- Closes the rear of a robot's base and carries its connectors. Positions (across, up) in mm, from the middle of the base's underside.
- Box rim: 292 wide, top at 140, opening ±133 by 19 to 126. M5 at −136, −10, 136 by 12 and 133. Gasketed, IP54.
- Two inlets at (111, 72) and (54, 72): openings 35 x 49 and 35 x 82; M4 32 apart across, 70 and 103 up.
- Socket 29 across at (−4, 55), M3 on a 29 square. Air union M20 at (4, 104), grease union M10 at (−112, 113).
- Small cover: M4 at −88, −30 by 83, 116; opening −80 to −38 by 85 to 114.
- Large cover: M4 at (−35, 24), (−35, 62), (−105, 96), (−126, 40); opening −116 to −44 by 24 to 60.
- Earth: M4 at (−14, 27), (−115, 72), (−41, 72).
- 400 yearly; plugs are pulled by hand.

Inlets, socket and covers are screwed on from outside, and nuts behind them would be out of reach once the panel is closed. So the plate itself takes the threads, also those for the earth: nineteen M4 and four M3. That sets the thickness. In 4 mm an M4 has 4 / 0.7 = 5.7 turns; in 2 mm it would have fewer than three.

Flat DC01 sheet, laser-cut, gives all windows and plain holes in one go, and the threads are drilled and tapped in a jig. The outline is 292 x 134 mm with 4 mm corners. It starts 6 mm above the underside, so it never touches what the base stands on.

Round holes are 0.5 mm larger than the connectors' threads and bodies. The strip between the two inlet windows is 22 mm wide, enough to stay flat when a plug is pulled. Tumbling takes the burrs off, and zinc keeps the earth contacts conductive, which paint would not.

The model, in FreeCAD:

```python
"""Connector panel."""

import math
import FreeCAD as App
import Part
from FreeCAD import Vector

CENTRE = (0, 0)
CLEAR = {3: 3.4, 4: 4.5, 5: 5.5, 6: 6.6, 8: 9, 10: 11, 12: 13.5, 16: 18}


def polar(radius, angle, centre=CENTRE):
    return centre[0] + radius * math.cos(math.radians(angle)), centre[1] + radius * math.sin(math.radians(angle))


def ring(circle, count, first=0, centre=CENTRE):
    return [polar(circle / 2, first + 360 * k / count, centre) for k in range(count)]


def grid(us, vs):
    return [(u, v) for u in us for v in vs]


def shifted(spots, by):
    return [(u + by[0], v + by[1]) for u, v in spots]


def rect(u0, u1, v0, v1, radius):
    """A face with rounded corners."""
    middles = [(u1 - radius, v1 - radius), (u0 + radius, v1 - radius), (u0 + radius, v0 + radius), (u1 - radius, v0 + radius)]
    arcs = [Part.makeCircle(radius, Vector(u, v, 0), Vector(0, 0, 1), 90 * k, 90 * (k + 1)) for k, (u, v) in enumerate(middles)]
    edges = []
    for arc, following in zip(arcs, arcs[1:] + arcs[:1]):
        edges += [arc, Part.makeLine(arc.valueAt(arc.LastParameter), following.valueAt(following.FirstParameter))]
    return Part.Face(Part.Wire(edges))


def square(wide, high, radius, at=CENTRE):
    return rect(at[0] - wide / 2, at[0] + wide / 2, at[1] - high / 2, at[1] + high / 2, radius)


FOOT_RELIEF = 5
BOX_HALF = 146
BOX_TOP = 140
PANEL_T = 4
PANEL_SCREWS = grid((-136, -10, 136), (12, 133))
SIGNAL_INLET, POWER_INLET = ((111, 72), 70), ((54, 72), 103)  # middle, screw pitch: bulkhead housings 6B and 16B to EN 175301-801
INLET_SCREWS = 32
INLET_WINDOW = 35
AIR_INLET, USER_INLET, GREASE_INLET, EARTH_STUD = (4, 104), (-4, 55), (-112, 113), (-14, 27)
USER_SOCKET_D, USER_SOCKET_PITCH, AIR_PORT_D = 29, 29, 20
SMALL_BLANK_SCREWS = grid((-88, -30), (83, 116))
LARGE_BLANK_SCREWS = [(-35, 24), (-35, 62), (-105, 96), (-126, 40)]
SMALL_WINDOW, LARGE_WINDOW = rect(-80, -38, 85, 114, 3), rect(-116, -44, 24, 60, 3)
EARTH_BAR_AT = (-78, 72)
EARTH_BAR_SCREWS = ring(74, 2)


def inlet_screws(inlet):
    return shifted(grid((-INLET_SCREWS / 2, INLET_SCREWS / 2), (-inlet[1] / 2, inlet[1] / 2)), inlet[0])


def user_socket_screws(at):
    return shifted(grid(*[(-USER_SOCKET_PITCH / 2, USER_SOCKET_PITCH / 2)] * 2), at)


# diameter, spots
PANEL_CUTS = {
    "inlet screws": (4, inlet_screws(SIGNAL_INLET) + inlet_screws(POWER_INLET)),
    "socket screws": (3, user_socket_screws(USER_INLET)),
    "blank screws": (4, SMALL_BLANK_SCREWS + LARGE_BLANK_SCREWS),
    "earth screw": (4, [EARTH_STUD]),
    "earth bar screws": (4, shifted(EARTH_BAR_SCREWS, EARTH_BAR_AT)),
}
PANEL_OUTLINE = rect(-BOX_HALF, BOX_HALF, FOOT_RELIEF + 1, BOX_TOP, 4)

windows = [square(INLET_WINDOW, pitch - 21, 2, at) for at, pitch in (SIGNAL_INLET, POWER_INLET)] + [SMALL_WINDOW, LARGE_WINDOW]
holes = [(CLEAR[5], PANEL_SCREWS),
         (USER_SOCKET_D + 0.5, [USER_INLET]), (AIR_PORT_D + 0.5, [AIR_INLET]), (10.5, [GREASE_INLET]),
         *PANEL_CUTS.values()]

thickness = Vector(0, 0, PANEL_T)
cutters = [window.extrude(thickness) for window in windows]
cutters += [Part.makeCylinder(d / 2, PANEL_T, Vector(u, v, 0)) for d, spots in holes for u, v in spots]

result = PANEL_OUTLINE.extrude(thickness).cut(cutters)
Part.show(result)
```
